A tilt cylinder on a 1:50 model needs its head block, from which two dummy hoses start. Take the centre of the barrel's end face as origin, z outward along the barrel, x forward.

The barrel is 2.6 mm across. On its end stands a peg 1.55 across and 0.8 high, with a flat 0.55 from the axis that faces forward. The hoses hang from two metal ferrules below the block's front. Each has a stub 0.55 across and 0.6 long, which enters the block's underside at x = 1.75, y = ±0.7, with the ferrule's lower end leaning 10 degrees forward.

This is the highest point of the model and the natural place to push when tilting it: allow 5 N sideways. It is seen from all sides beside painted castings. There are two per model, 6,000 a year.

The block is a plain zinc die casting, 5.0 by 2.7 by 1.55 mm, with every edge rounded by 0.3 for the fingers that push there.

A core forms the socket in its underside: 1.7 across and 0.9 deep, with a flat 0.62 from the axis. That leaves about 0.07 round the peg for glue, and 0.65 of metal above. The flat keeps the block from going on back to front. In the glue gap a centred block can still turn about 8 degrees each way, and more off centre. So a jig with a pin through the barrel's trunnion hole, which runs along x, must hold the block straight until the glue sets; then the ferrules face forward.

The two ferrule holes lean, so a core in the same draw could not form them. They are drilled from below, 0.6 across and 0.7 deep, before the barrel is in the way. The 5.0 length comes from them: in front of each hole 0.45 remains, and beside it 0.35.

The die parts just above the lower edge, with the gate at the rear, away from the hoses.

The model, in FreeCAD:

```python
"""Tilt cap."""

from math import cos, radians, tan

import FreeCAD as App
import Part
from FreeCAD import Vector

DRAFT = 1  # degrees; the socket's core has twice this
LEAD_IN = 0.1  # bevel round the socket's inner end
POINT = 118  # a drill's point
BREAKOUT = 0.3  # the drill's shape starts so far outside the face
CAP = (5.0, 2.7, 1.55)
CAP_EDGE = 0.3
CAP_SOCKET = (1.7, 0.62, 0.9)
FERRULE_AT, FERRULE_LEAN = (1.75, 0.7), 10
HOSE_HOLE, HOSE_GRIP = 0.6, 0.7
Y = Vector(0, 1, 0)
Z = Vector(0, 0, 1)
SIDES = (-1, 1)


def point_depth(across):
    return across / 2 / tan(radians(POINT / 2))


CAP_HOLES = [
    (Vector(FERRULE_AT[0], side * FERRULE_AT[1], 0), App.Rotation(Y, -FERRULE_LEAN).multVec(Z), HOSE_HOLE, HOSE_GRIP)
    for side in SIDES
]


def drill_bit(across, depth, at, way):
    shank = Part.makeCylinder(across / 2, BREAKOUT + depth, at - way * BREAKOUT, way)
    point = Part.makeCone(across / 2, 0, point_depth(across), at + way * depth, way)
    return shank.fuse(point).removeSplitter()


def keyed_peg(across, flat, long):
    """A round peg with a flat toward +x."""
    slope = radians(2 * DRAFT)
    shoulder = long - LEAD_IN * cos(slope)  # where the bevel starts
    shoulder_inset = shoulder * tan(slope)
    end_inset = long * tan(slope) + LEAD_IN

    radius = across / 2
    body = Part.makeCone(radius, radius - shoulder_inset, shoulder)
    bevel = Part.makeCone(radius - shoulder_inset, radius - end_inset, long - shoulder, Vector(0, 0, shoulder))
    peg = body.fuse(bevel).removeSplitter()

    profile = Part.makePolygon([
        Vector(-across, -across, 0),
        Vector(flat, -across, 0),
        Vector(flat - shoulder_inset, -across, shoulder),
        Vector(flat - end_inset, -across, long),
        Vector(-across, -across, long),
        Vector(-across, -across, 0),
    ])
    return peg.common(Part.Face(profile).extrude(Y * (2 * across)))


def tilt_cap_casting():
    length, width, height = CAP
    cap = Part.makeBox(length, width, height, Vector(-length / 2, -width / 2, 0))
    cap = cap.makeFillet(CAP_EDGE, cap.Edges)
    return cap.cut(keyed_peg(*CAP_SOCKET))


casting = tilt_cap_casting()
holes = CAP_HOLES

piece = casting
for at, way, across, depth in holes:
    piece = piece.cut(drill_bit(across, depth, at, way))

result = piece
Part.show(result)
```
